We need the index-side plate of a prosthetic hand's chassis, 800 a year. Its thicker partner, 28 mm away, takes most of the bending. Places are (across, up) from the cross shaft's axis.

- Two fixed axles at (-27.3, 22.3) and (15.2, 22.3), with 4.98 mm spigots 1.8 mm long and M4 end screws. Each can push with 600 N in the plate's plane.
- Gear housing behind the origin: M4 screws at ±(8.8, 0.4), 2 mm dowels at ±(8.6, 5.4).
- A 10 mm bearing at the origin must stay in, yet a drift must reach the 6 mm shaft inside it. A small cap closes that opening with M2 screws at ±(-0.4, 8.4).
- The base's flank: M3 screws at (-10.3, -46.2) and (5.9, -46.2); the base's top is at -50.2.

A bag on the fingers leaves this plate about 0.6 N m of bending in its plane. Mass matters; the plate is worn inside a skin that holds sweat.

Sweat and mass point to titanium; grade 2 is strong enough here. The plate is flat, so it is laser cut from 2 mm sheet, and only the axle and dowel holes are reamed, in one jig, because they set the gears' and digits' positions.

Two millimetres is just more than the 1.8 mm spigots, so the end screws clamp the plate and not the axle. The worst axle load gives 600 / (5 × 1.8) = 67 MPa in the hole, against a yield of about 275 MPa. The lobes have a 6 mm radius, which leaves 3.5 mm round each hole.

The opening at the cross shaft is 7.5 mm: wide enough for a drift, too small for the 10 mm bearing. The cap's M2 threads are cut in the plate itself.

The leg narrows to 10.3 mm, since the partner carries the bending: 0.6 N m over 2 × 10.3² / 6 = 35 mm³ is 17 MPa. It widens again to a 22.8 mm foot for its two screws. Edges are broken by 0.2 mm.

The model, in CadQuery:

```python
"""Near plate."""

import math
import cadquery as cq

M3_CLEAR = 3.2
THUMB_AXLE = (-20, 94.5)
FINGER_AXLE = (22.5, 94.5)
NEAR_PLATE_T = 2
MODULE = 0.8
SECTOR_TEETH = 78
PINION_TEETH = 10
MESH_ANGLE = -8.5 * 360 / SECTOR_TEETH
CENTRES = MODULE * (SECTOR_TEETH + PINION_TEETH) / 2
SHAFT = (THUMB_AXLE[0] + CENTRES * math.cos(math.radians(MESH_ANGLE)), THUMB_AXLE[1] + CENTRES * math.sin(math.radians(MESH_ANGLE)))
AXLE_SPIGOT_D = 5
LOBE_R, PLATE_BREAK = 6, 0.2
PLATE_TILT = 2.5
HOUSING_SCREW_R = 8.8
DOWEL_OFFSET = 5
DOWEL_D = 2
CAP_SCREW_R = 8.4
DRIFT_HOLE_D = 7.5
NEAR_FOOT_SCREWS = [(-3, 26), (13.2, 26)]
BASE_TOP = 22
PLATE_OUTLINE = [(15.3, BASE_TOP + 1, 1), (36.3, 48, -20), (13.6, 72, 10), (45.4, 82, -20), (*FINGER_AXLE, LOBE_R), (2, 122.9, -29), (*THUMB_AXLE, LOBE_R),
                 (-35, 73.2, -20), (-12.3, 73.3, 2), (1, 50.5, -5), (1, 35, -5), (-4.5, 28, 2), (-5.5, BASE_TOP + 1, 1)]


def polar(radius, degrees, centre=(0, 0)):
    return (centre[0] + radius * math.cos(math.radians(degrees)), centre[1] + radius * math.sin(math.radians(degrees)))


def about(point, origin):
    """A place in the side view, measured from a piece's own origin."""
    return (point[0] - origin[0], point[1] - origin[1], *point[2:])


def bearing_of(point, origin):
    return math.degrees(math.atan2(point[1] - origin[1], point[0] - origin[0]))


def belt(circles, origin=(0, 0)):
    """The outline of a belt laid counter-clockwise round circles (x, y, radius); it passes behind those of negative radius."""
    circles = [about(c, origin) for c in circles]
    following = circles[1:] + circles[:1]
    ways = [bearing_of(b, a) - math.degrees(math.asin(max(-1, min(1, (b[2] - a[2]) / math.dist(a[:2], b[:2]))))) for a, b in zip(circles, following)]
    outline = cq.Workplane("XY").moveTo(*polar(circles[0][2], ways[-1] - 90, circles[0]))
    for k, (c, after) in enumerate(zip(circles, following)):
        sweep = (ways[k] - ways[k - 1]) % 360 if c[2] > 0 else -((ways[k - 1] - ways[k]) % 360)
        outline = outline.threePointArc(*(polar(c[2], ways[k - 1] + sweep * f - 90, c) for f in (0.5, 1)))
        outline = outline.lineTo(*polar(after[2], ways[k] - 90, after))
    return outline.close()


HOUSING_SCREWS = [polar(HOUSING_SCREW_R, PLATE_TILT + a, SHAFT) for a in (0, 180)]
HOUSING_DOWELS = [polar(DOWEL_OFFSET, PLATE_TILT + 90 + a, screw) for screw, a in zip(HOUSING_SCREWS, (0, 180))]
CAP_SCREWS = [polar(CAP_SCREW_R, PLATE_TILT + a, SHAFT) for a in (90, 270)]

# Places and diameter of each set of holes
PLATE_HOLES = [
    ([THUMB_AXLE, FINGER_AXLE], AXLE_SPIGOT_D),
    (HOUSING_DOWELS, DOWEL_D),
    (HOUSING_SCREWS, 4.2),
    (NEAR_FOOT_SCREWS, M3_CLEAR),
    ([SHAFT], DRIFT_HOLE_D),
    (CAP_SCREWS, 2),
]

part = belt(PLATE_OUTLINE, SHAFT).extrude(NEAR_PLATE_T)
part = part.faces("<Z or >Z").edges().chamfer(PLATE_BREAK)
for places, d in PLATE_HOLES:
    part = part.faces(">Z").workplane(origin=(0, 0, 0)).pushPoints([about(p, SHAFT) for p in places]).hole(d)

result = part
```
